We need a lid for the back of a robot finger's first link. It protects a sensor board and tendon ends, and comes off for service without tools. It carries no joint load, only handling.

Datum: the root joint axis, x to the grip, y across, z along the link. The core under it is 15.1 mm thick and 20.7 mm wide, round about both joints at z 0 and 48, with 2.3 mm bevels. At the root, up to z 3.8, its back is recessed to a radius of 6.65 mm within y ±6.3. Beside this recess, from y ±6.3 to ±8.1, it has stop teeth of 10.2 mm radius. A raised strip, 2.7 mm either side of x 0 and out to y ±11, runs along each flank. Behind it the core has slots 0.5 mm deep, x -2.7 to -4, z 13.8 to 20.2 and 32.8 to 39.2.

At the root, fixed lugs of 6 mm radius stand beyond y ±8.4, and a fixed post of 5.25 mm radius within y ±3.7, on a stem 5.4 mm wide, with a 1.2 mm lead behind it. The link turns from -22° to 90° past them. At z 48 the next link, 21 mm wide, turns on a tongue 11.8 mm wide and bends forwards only; beside the tongue it is cut back to 9 mm from its axis. 90 yearly.

A thin lid with inward hooks would need slides in a mould. Sintered PA12 makes it directly and is springy enough to snap, so it is used as printed.

The wall is 1 mm and follows the core with a 0.15 mm gap, which gives a skin 17.4 mm thick and 23 mm wide over the whole link. The lid ends 0.15 mm short of the flank strips. Four barbs, 6 mm long and 0.5 mm deep, catch in the core's slots, two on each flank. Catch faces square to the pull would lock the lid, and it wouldn't come off without a tool to prise its sides out. So these faces slope at 45° over the 0.5 mm depth, from x -3.9 on the wall's inner face, y ±10.5, to the barbs' tips at x -3.4. With the next link bent forwards by 90°, thumbnails against the lid's long edges, which stand 0.5 mm above the strips, push it off.

At the root the sides are cut away beyond y ±5.8 to clear the lugs and the core's stop teeth. Two tabs carry on round the knuckle, with a 6 mm gap between them for the post's stem and the lead. The tabs stand free at their ends, so they are thickened inwards to 1.9 mm; their inner radius of 6.8 mm still clears the post. At the far end the lid is notched from z 47 for the next link.

The model, in build123d:

```python
"""Root back cover."""

from functools import cache
from math import sqrt
from build123d import *

ROOT_L = 48
IDLER_W = 1.6
IDLER_PLAY = 0.25
SWING_LANES = (7.15, 5.5, -2, -3.65)
ROOT_LANE = 1.85
GROOVE = 1
IDLER_SLOT = (ROOT_LANE - IDLER_W / 2 - IDLER_PLAY, ROOT_LANE + IDLER_W / 2 + IDLER_PLAY)
LUG_R = 6
END_PLAY = 0.2
POST_R = 5.25
SADDLE_HALF = IDLER_SLOT[1] + 0.8
ROOT_THICK = 8.7
ROOT_HALF = 11.5
COVER_T, COVER_GAP, BEVEL, BEVEL_R, PARTING = 1, 0.15, 3, 2.8, 1.4
STRIP = 2.7
TAB_SLOT = 3
ROOT_TONGUE = 6.3
MIDDLE_TONGUE = 5.9
PLAY = 0.3
MIDDLE_FORK = MIDDLE_TONGUE + 0.45
HUB_SLOT = SADDLE_HALF + 0.25
ROOT_WINDOW = ROOT_L - 9.6
TAB_THICK = 1.9
TAB_TOP = (3.5, 10)
ROOT_BARBS = (17, 36)
BARB_L = 6
BARB = 0.5
ROOT_STUDS = [(y, 16.7 + 4.6 * k + (0 if y else 2.3)) for y in (-4.8, 0, 4.8) for k in range(4)]
ROOT_STUD_D = 3.4
SIDES = (-1, 1)
CUT = Mode.SUBTRACT
FAR = 60


def across(y):
    """The sketch plane (x, z) at y; it extrudes toward -y."""
    return Plane.XZ.offset(-y)


def both(half):
    return -half, half


def slab(x, y, z, mode=Mode.ADD):
    """A block between two values on each axis."""
    with Locations((min(x), min(y), min(z))):
        Box(abs(x[1] - x[0]), abs(y[1] - y[0]), abs(z[1] - z[0]), align=Align.MIN, mode=mode)


def patch(u, v, radius=0, mode=Mode.ADD):
    """A rectangle between two values on each axis of the sketch."""
    with Locations((sum(u) / 2, sum(v) / 2)):
        size = abs(u[1] - u[0]), abs(v[1] - v[0])
        RectangleRounded(*size, radius, mode=mode) if radius else Rectangle(*size, mode=mode)


@cache
def link_skin(length, thick, half, inset):
    """A link's bevelled outer body, round about both joints, less inset all round."""
    with BuildPart() as skin:
        with BuildSketch(Plane.XZ), Locations((0, length / 2)):
            SlotCenterToCenter(length, 2 * (thick - inset), rotation=90)
        extrude(amount=half - inset, both=True)
        chamfer(skin.faces().filter_by(Axis.Y).edges(), BEVEL - (2 - sqrt(2)) * inset)
        fillet([e for e in skin.edges() if e.bounding_box().size.Y < 0.01], BEVEL_R - inset)
    return skin.part


def cover_blank(length, thick, half, barbs, side):
    """The front (side 1) or back half of a link's skin, with its snap barbs."""
    outer, room, flank = link_skin(length, thick, half, 0), link_skin(length, thick, half, COVER_T), half - COVER_T
    with BuildPart() as cover:
        add(outer)
        add(room, mode=CUT)
        slab((side * PARTING, -side * FAR), both(FAR), both(2 * FAR), CUT)
        with BuildSketch(Plane.XZ), Locations((0, length / 2)):
            SlotCenterToCenter(length, 2 * (STRIP + COVER_GAP), rotation=90)
        extrude(amount=FAR, both=True, mode=CUT)
        lead, catch = side * (STRIP + COVER_GAP), side * (STRIP + 1.2)
        # the catch face slopes at 45 degrees, so that the cover pulls off without tools
        tip = catch - side * BARB
        for z in barbs:
            for s in SIDES:
                with BuildSketch(Plane.XY.offset(z)):
                    Polygon((lead, s * (flank + 0.3)), (lead, s * flank), (tip - side * 0.2, s * (flank - BARB)), (tip, s * (flank - BARB)), (catch, s * flank), (catch, s * (flank + 0.3)), align=None)
                extrude(amount=BARB_L / 2, both=True)
    return cover.part


def knuckle_relief(tongue, radius, back, front):
    """Clears a link beside its tongue for the fork that it turns in."""
    # in front the relief is one straight step, high enough for the full bend
    with BuildSketch(mode=Mode.PRIVATE) as relief:
        Circle(radius)
        patch(both(FAR), (-FAR, back))
        patch((0, FAR), (-FAR, front))
    for s in SIDES:
        extrude(across(s * tongue) * relief.sketch, amount=FAR, dir=(0, s, 0), mode=CUT)


def tab_liner(gap):
    """Thickens the tabs of the root covers from inside; with a gap, the room for it in the core."""
    with BuildPart() as liner:
        with BuildSketch(Plane.XZ):
            with Locations((0, ROOT_L / 2)):
                SlotCenterToCenter(ROOT_L, 2 * (ROOT_THICK - COVER_T / 2), rotation=90)
                SlotCenterToCenter(ROOT_L, 2 * (ROOT_THICK - TAB_THICK - gap), rotation=90, mode=CUT)
            for s, top in zip(SIDES, TAB_TOP):
                patch((0, s * FAR), (top + 2 * gap, 2 * FAR), mode=CUT)
        extrude(amount=ROOT_TONGUE if gap else ROOT_TONGUE - PLAY, both=True)
    return liner.part


side = -1

blank, liner = cover_blank(ROOT_L, ROOT_THICK, ROOT_HALF, ROOT_BARBS, side), tab_liner(0)
with BuildPart() as cover:
    add([blank, liner])
    slab((side * PARTING, -side * FAR), both(FAR), both(2 * FAR), CUT)
    knuckle_relief(ROOT_TONGUE - PLAY - END_PLAY, LUG_R + 0.4, 2, 6.6)
    slab(both(FAR), both(TAB_SLOT), (-FAR, 3.3 if side > 0 else 0), CUT)
    slab(both(4), both(FAR), (-FAR, 0), CUT)
    slab(both(POST_R + 0.2), both(HUB_SLOT), (-FAR, 0), CUT)
    slab(both(FAR), both(MIDDLE_FORK), (ROOT_WINDOW if side > 0 else ROOT_L - 1, 2 * FAR), CUT)
    if side > 0:
        # front cover only: room for the tendons that bend the finger, and holes for its grip studs
        for s in SIDES:
            slab((0, FAR), (s * (ROOT_TONGUE - PLAY - END_PLAY), s * (ROOT_TONGUE + GROOVE)), (0, SWING_LANES[0] + 0.2), CUT)
        with BuildSketch(Plane.YZ), Locations(*ROOT_STUDS):
            Circle(ROOT_STUD_D / 2 + 0.1)
        extrude(amount=FAR, mode=CUT)

result = cover.part
```
